This wheel drives a mower's rubber track. The belt has steel links at 72 mm pitch, between them windows 26 mm wide and 42 mm long through a carcass 23 mm thick, and guide lugs 20 mm high that begin 17 mm to each side of its middle; it bends about the middle of the carcass. The wheel bolts to a hydraulic hub with a 160 mm pilot, eight M10 threads on a 180 mm circle and a flange 200 mm in diameter, whose seat lies 10 mm inboard of the belt's middle; the peak torque is 1,900 Nm, grit gets everywhere, and 300 wheels are needed a year.

The smallest wheel gives the most pull, but the guide lugs must pass the hub's flange. Eleven teeth would bring the lugs' tips down to a radius of 95 mm, into the 100 mm flange. Twelve put the belt on a radius of 126 mm and the tips at 106.

The plate is 20 mm thick: on its seat it is then centred on the belt, with 3 mm of room on each side in the window. The teeth reach 20 mm into the carcass and taper from 28 to 14 mm, so that they enter and leave a 42 mm window freely.

At the peak one tooth may take 1,900/0.1375 = 13.8 kN, which bends its foot with about 65 MPa. Wear is the harder duty. Hence C45, laser-cut, bored to 160.3 mm for the pilot, and with its teeth hardened to 50 HRC.

CAD program (FreeCAD, mm):

```python
"""Sprocket."""

import math
import FreeCAD as App
import Part
from FreeCAD import Vector

X = Vector(1, 0, 0)
CLEAR = {3: 3.4, 4: 4.5, 5: 5.5, 6: 6.6, 8: 9, 10: 11, 12: 13.5, 14: 15.5, 16: 17.5, 20: 22}
CARCASS = 23
TREAD = 23
WHEEL_R = 126  # idlers and sprocket root, on the belt's inner face
AXLE_Z = WHEEL_R + CARCASS + TREAD
REAR_IDLER, SPROCKET, FRONT_IDLER = (50, AXLE_Z), (200, 415), (1337, AXLE_Z)
TEETH, TOOTH_R, TOOTH_FOOT, TOOTH_TIP, SPROCKET_T = 12, 146, 14, 7, 20
HUB_PILOT = 160
HUB_CIRCLE = 180
DRIVE_BOLTS = 8
SPROCKET_BORE = HUB_PILOT + 0.3


def turns(points):
    """Each corner of a closed line of (place, radius) as the start, middle and end of its arc."""
    arcs = []
    for k, (p, r) in enumerate(points):
        a = (points[k - 1][0] - p).normalize()
        b = (points[(k + 1) % len(points)][0] - p).normalize()
        half = a.getAngle(b) / 2
        arcs.append((p + a * (r / math.tan(half)), p + (a + b).normalize() * (r / math.sin(half) - r), p + b * (r / math.tan(half))))
    return arcs


def rounded(points):
    """A face from corners (u, v, radius)."""
    arcs, edges = turns([(Vector(u, v, 0), r) for u, v, r in points]), []
    for k, (start, middle, end) in enumerate(arcs):
        edges.append(Part.Arc(start, middle, end).toShape())
        edges.append(Part.LineSegment(end, arcs[(k + 1) % len(arcs)][0]).toShape())
    return Part.Face(Part.Wire(edges))


def ring(centre, circle, count, start=0):
    return [(centre[0] + circle / 2 * math.cos(a), centre[1] + circle / 2 * math.sin(a)) for a in (math.radians(start + 360 * k / count) for k in range(count))]


def sized(places, d):
    return [(*p, d) for p in places]


def plate(points, t, holes=()):
    body = rounded(points).extrude(Vector(0, 0, t))
    return body.cut([Part.makeCylinder(d / 2, t + 2, Vector(u, v, -1)) for u, v, d in holes])


def swung(point, pivot, angle):
    """A point (y, z) turned about a pivot."""
    a = math.radians(angle)
    u, v = point[0] - pivot[0], point[1] - pivot[1]
    return pivot[0] + u * math.cos(a) - v * math.sin(a), pivot[1] + u * math.sin(a) + v * math.cos(a)


def wrap_middle():
    """The direction from the sprocket's axle to the middle of the belt's wrap."""
    centres = [Vector(0, *c) for c in (SPROCKET, REAR_IDLER, FRONT_IDLER)]
    outs = [(b - a).normalize().cross(X) for a, b in zip(centres, [*centres[1:], centres[0]])]
    return (outs[0] + outs[2]).normalize()


HUB_RING = ring((0, 0), HUB_CIRCLE, DRIVE_BOLTS, 22.5)


def make_sprocket():
    first = wrap_middle()
    root = math.sqrt((WHEEL_R - 0.1) ** 2 - TOOTH_FOOT ** 2)
    gap = 180 / TEETH
    tooth = [(root, -TOOTH_FOOT, 4), (TOOTH_R, -TOOTH_TIP, 4), (TOOTH_R, TOOTH_TIP, 4), (root, TOOTH_FOOT, 4), (*swung((WHEEL_R, 0), (0, 0), gap), 60)]
    start = math.degrees(math.atan2(first.z, first.y))
    corners = [(*swung(p, (0, 0), start + 2 * gap * k), p[2]) for k in range(TEETH) for p in tooth]
    return plate(corners, SPROCKET_T, [(0, 0, SPROCKET_BORE), *sized(HUB_RING, CLEAR[10])])


result = make_sprocket()
Part.show(result)
```
